This cover closes the rear of a 16 mm air cylinder and holds the bumper that stops the piston. Depths in mm from the body's rear face.
- Body: a 17 x 1 circlip, its inner face at 2.5. From 2.6 to 5 a cone narrows from 17.3 to the 16 bore (15° to the axis). The bore is smooth to 7.9, where an air inlet ring begins.
- O-ring: 13 x 1.5, sealing on the smooth part.
- Piston: its back comes to 11. Leave air space in front of it.
- Bumper: TPU, 8.9 across, pushed in by hand; its back at 6.5 has a bead 9.7 across and 0.9 long. It must not fall out.
- Proof pressure 1.2 MPa, and blows of 0.05 J.
- The cover must not slide inward when the air is off.
- 15,000 a year.

Pressure pushes the cover out against the circlip with 1.2 x 201 = 241 N, a light load for 6061-T6. It is turned from bar, with pilot, O-ring groove and bumper cup in one chucking, and anodised.

It is 6 mm long, from the clip to a depth of 8.5 mm, which leaves 2.5 mm of air space. The O-ring's groove lies between depths of 5.2 and 7.2 mm, on the smooth bore. At 13.6 mm across its root, it leaves 1.2 mm for the 1.5 mm cord, a squeeze of a fifth.

The outside widens from 15.9 to 16.9 mm at the same 15° as the body, so that cone stops it from sliding inward.

The cup is 9 mm wide and 2 mm deep. Its inner half is undercut to 9.9 mm, where the bumper's bead springs out and holds.

The part in FreeCAD (millimetres):

```python
"""Back cover. z = 0 is its inner face, 8.5 deep in the body, and z runs to the rear: depth = 8.5 - z."""

import math
import FreeCAD as App
import Part
from FreeCAD import Vector

BORE_D = 16
MOUTH = 0.3  # chamfer on a hole's mouth, on the radius
COVER_SEAT_D = 17
BORE_LEAD_ANGLE = 15
EDGE = 0.3
COVER_L, COVER_FLANGE_T, COVER_PLAY, COVER_FLANGE_EDGE = 6, 0.6, 0.1, 0.1
ORING_GROOVE_D, ORING_GROOVE_W, ORING_GROOVE_AT = 13.6, 2, 1.3
CUP_D, CUP_DEPTH, CUP_GROOVE_D, CUP_GROOVE_W = 9, 2, 9.9, 1  # catches the rear bumper's bead


def ramp(from_d, to_d, angle=BORE_LEAD_ANGLE):
    """Length of a cone between two diameters."""
    return abs(to_d - from_d) / 2 / math.tan(math.radians(angle))


def half_section(points):
    """The face of a round piece from its (radius, height) corners."""
    corners = [Vector(r, 0, z) for r, z in points]
    return Part.Face(Part.makePolygon(corners + corners[:1]))


def seal_groove(root_d, width, at):
    return half_section([(root_d / 2, at), (BORE_D / 2, at), (BORE_D / 2, at + width), (root_d / 2, at + width)])


def cover_outline():
    """The cover's outside from its inner face: pilot in the bore, cone in the bore's lead-in, then the flange."""
    pilot, flange, step = (BORE_D - COVER_PLAY) / 2, (COVER_SEAT_D - COVER_PLAY) / 2, COVER_L - COVER_FLANGE_T
    return [(pilot - EDGE, 0), (pilot, EDGE), (pilot, step - ramp(BORE_D, COVER_SEAT_D)), (flange, step), (flange, COVER_L - COVER_FLANGE_EDGE), (flange - COVER_FLANGE_EDGE, COVER_L)]


origin, axis = Vector(0, 0, 0), Vector(0, 0, 1)

cover = half_section([(0, 0), *cover_outline(), (0, COVER_L)]).revolve(origin, axis, 360)
cover = cover.cut(seal_groove(ORING_GROOVE_D, ORING_GROOVE_W, ORING_GROOVE_AT).revolve(origin, axis, 360))
cover = cover.cut(Part.makeCylinder(CUP_D / 2, CUP_DEPTH))
cover = cover.cut(Part.makeCone(CUP_D / 2 + MOUTH, CUP_D / 2, MOUTH))
cover = cover.cut(Part.makeCylinder(CUP_GROOVE_D / 2, CUP_GROOVE_W, Vector(0, 0, CUP_DEPTH - CUP_GROOVE_W)))

result = cover.removeSplitter()
Part.show(result)
```
